Two of these bearings carry the 3.97 mm hardened spindle of a gearbox, one at each end. One sits in a 6 mm bore, 3.4 mm deep, in a zinc case, and the other in a 6 mm bore through a 3.04 mm steel lid whose outer face must stay clear; at both ends the gears on the spindle start 0.6 mm from the housing's inner face and need an axial stop. The upper one sees about 370 N sideways in running at 3 rpm and 660 N when the motor stalls, in grease. Yearly need: 6,000.

High load at a few turns a minute suits a plain bronze bearing. A bush 3.4 mm long has 2.8 mm of bore between its chamfers, so 370 N gives 370 / (4 x 2.8) = 33 MPa, and a stall 59 MPa. Greased phosphor bronze takes that at 3 rpm.

One bush serves both ends. Its 2.9 mm seat stays 0.14 mm below the lid's outer face and also fits the deeper bore in the case. The 0.5 mm flange, 7.5 mm across, stops the gears and leaves 0.1 mm of play in the 0.6 mm gap.

It is turned from bar and reamed. The seat is 6.04 mm for a press fit, which closes the bore by about 0.03 mm. I therefore ream it to 4.03 mm, so that about 0.03 mm of running clearance remains. Both ends of the bore are chamfered 0.3 mm.

The model, in build123d:

```python
"""Pinion bush."""

from build123d import *

EDGE = 0.3
FLANGE_T = 0.5
TIGHT, CLOSES = 0.04, 0.03  # interference of the bushes; a bronze bore is reamed over by what pressing closes it
PIN_D = 4
PIN_BUSH_D, PIN_BUSH_FLANGE, PIN_BUSH_SEAT = 6, 7.5, 2.9


def turned(profile):
    """The half section through these (diameter, z) points."""
    with BuildSketch(Plane.XZ) as section:
        Polygon(*[(d / 2, z) for d, z in profile], align=None)
    return section.sketch


bore = PIN_D
seat = PIN_BUSH_D
flange = PIN_BUSH_FLANGE
seat_l = PIN_BUSH_SEAT
length = PIN_BUSH_SEAT + FLANGE_T
mouth = EDGE

with BuildPart() as part:
    revolve(turned([(0, 0), (seat + TIGHT - 2 * EDGE, 0), (seat + TIGHT, EDGE), (seat + TIGHT, seat_l), (flange, seat_l), (flange, length), (0, length)]), Axis.Z)
    for end, size in ((Plane.XY.reverse(), mouth), (Plane.XY.offset(length), EDGE)):
        with Locations(end):
            CounterSinkHole((bore + CLOSES) / 2, (bore + CLOSES) / 2 + size, counter_sink_angle=90)

result = part.part
```
